The fixed axle on which a shuttlecock launcher's 13 kg head pans. It lifts off the column with the head. Datum: the column's shoulder, on the axis; z up, x forward.

- Column: shoulder 39 mm across; stud 16 mm, 68 high; upright 4 mm key, 5 high, 14 behind the axis; a dimple at z 10, 45° left of forward, for locking by hand.
- Two ball bearings, bore 25, inner rings 32 across, with a spacer between: they fill z 43.5 to 96 and must slide on. The lower one carries the head, which must not lift off the axle.
- A gear stands still on it between z 22 and 43.4. Its bore is 28 mm with a flat 12.6 in front of the axis, and a hole for an M3 screw runs through its hub to the flat at z 25.5; torque 3.6 N m.
- A cover with a 41 mm hole passes over the lower end.
- Off the column, the head stands on feet that reach down to z -2.
- Side moment: 30 N m.
- Indoors, 2,000 a year.

Everything here is round and shares one axis, so I turn it from 6061-T6 aluminium: hub and bore first, then the axle from the hub in soft jaws, so that both run true.

The bore is 16 mm right through, for the stud. The foot is 39 mm across to match the shoulder and passes the cover with 1 mm all round. Above it comes a 28 mm seat with a milled flat, which takes the gear's torque; an M3 thread in the flat holds the gear. The step from 28 to 25 mm at z 43.5 carries the lower inner ring. The bearing seat is about a hundredth under 25 mm, so the rings slide on, and a circlip groove just above z 96 keeps the head down.

At the step the section is 25 mm outside and 16 inside. 30 N m over 1,276 mm³ is 24 MPa, which is low for this alloy.

A blind 4.1 mm hole with a countersink finds the key, and an M5 thread at z 10 takes a thumb screw to the dimple.

CAD program (CadQuery, mm):

```python
"""Spigot. The head's fixed, hollow axle. It ends above the bottom of the head's feet, so that the head can be set down. Here z 0 lies 46 mm above the column's shoulder."""

import math
import cadquery as cq


def sin(angle):
    return math.sin(math.radians(angle))


def cos(angle):
    return math.cos(math.radians(angle))


def tan(angle):
    return math.tan(math.radians(angle))


B6005 = (25, 47, 12, 32)
SOCKET_D = 39
SOCKET_TOP = -24
STUD_D = 16
STUD_Z = -46
STUD_KEY = 4
STUD_KEY_R = 14
LOCK_Z = -36
LOCK_AT = 45
PAN_BLOCK_H = 50
PAN_BEARING_Z = -2.5
PAN_SEAT_D = 28
PAN_SEAT_AF = 26.5
PAN_SCREW_Z = -20.5
AFT = (-1, 0, 0)


def polar(radius, angle):
    return radius * cos(angle), radius * sin(angle)


def drill(at, along, d, depth):
    """The tool for a through hole. Threads stand at their major diameter."""
    plane = cq.Plane(origin=at, xDir=(0, 0, 1), normal=along)
    return cq.Workplane(plane).workplane(offset=-0.5).circle(d / 2).extrude(depth + 1)


CLIP_Z = PAN_BLOCK_H + 0.05
SPIGOT_R, SPIGOT_END = B6005[0] / 2 - 0.007, PAN_BLOCK_H + 4  # g6: the inner rings slide on
SPIGOT_LOW = [(SOCKET_D / 2 - 0.3, STUD_Z), (SOCKET_D / 2, STUD_Z + 0.3), (SOCKET_D / 2, SOCKET_TOP - 0.5)]
SPIGOT_HIGH = [(SOCKET_D / 2 - 0.5, SOCKET_TOP), (PAN_SEAT_D / 2, SOCKET_TOP), (PAN_SEAT_D / 2, PAN_BEARING_Z - 0.3), (PAN_SEAT_D / 2 - 0.3, PAN_BEARING_Z),
               (SPIGOT_R, PAN_BEARING_Z), (SPIGOT_R, SPIGOT_END - 0.8), (SPIGOT_R - 0.8, SPIGOT_END)]
SPIGOT_MOUTH = [(STUD_D / 2 + 1.5, STUD_Z), (STUD_D / 2, STUD_Z + 1.5)]
PAN_FLAT = PAN_SEAT_AF - PAN_SEAT_D / 2 + 0.05
CLIP_GROOVE = 23.9, 1.3  # DIN 471, 25 x 1.2

spigot = (
    cq.Workplane("XZ")
    .polyline([*SPIGOT_MOUTH[::-1], *SPIGOT_LOW, *SPIGOT_HIGH, (STUD_D / 2, SPIGOT_END)])
    .close()
    .revolve(360, (0, 0), (0, 1))
)

clip_groove = cq.Workplane("XY", origin=(0, 0, CLIP_Z)).circle(14).circle(CLIP_GROOVE[0] / 2).extrude(CLIP_GROOVE[1])

pan_flat = (
    cq.Workplane("XY", origin=(0, 0, SOCKET_TOP))
    .moveTo((PAN_FLAT + 16) / 2, 0)
    .rect(16 - PAN_FLAT, 18)
    .extrude(PAN_BEARING_Z - SOCKET_TOP)
)

pan_screw = drill((PAN_FLAT, 0, PAN_SCREW_Z), AFT, 3, PAN_FLAT - STUD_D / 2 + 0.2)
lock_screw = drill((*polar(SOCKET_D / 2, LOCK_AT), LOCK_Z), (*polar(-1, LOCK_AT), 0), 5, (SOCKET_D - STUD_D) / 2 + 0.4)

# The key's blind hole, with a countersunk mouth and a drill point
KEY_R, KEY_DEPTH, KEY_SINK = (STUD_KEY + 0.1) / 2, 6, 5.5
key_hole = (
    cq.Workplane("XZ", origin=(-STUD_KEY_R, 0, STUD_Z))
    .polyline([(0, -0.5), (KEY_SINK / 2 + 0.5, -0.5), (KEY_R, KEY_SINK / 2 - KEY_R), (KEY_R, KEY_DEPTH), (0, KEY_DEPTH + KEY_R / tan(59))])
    .close()
    .revolve(360, (0, 0), (0, 1))
)

result = spigot.cut(clip_groove).cut(pan_flat).cut(pan_screw).cut(key_hole).cut(lock_screw)
```
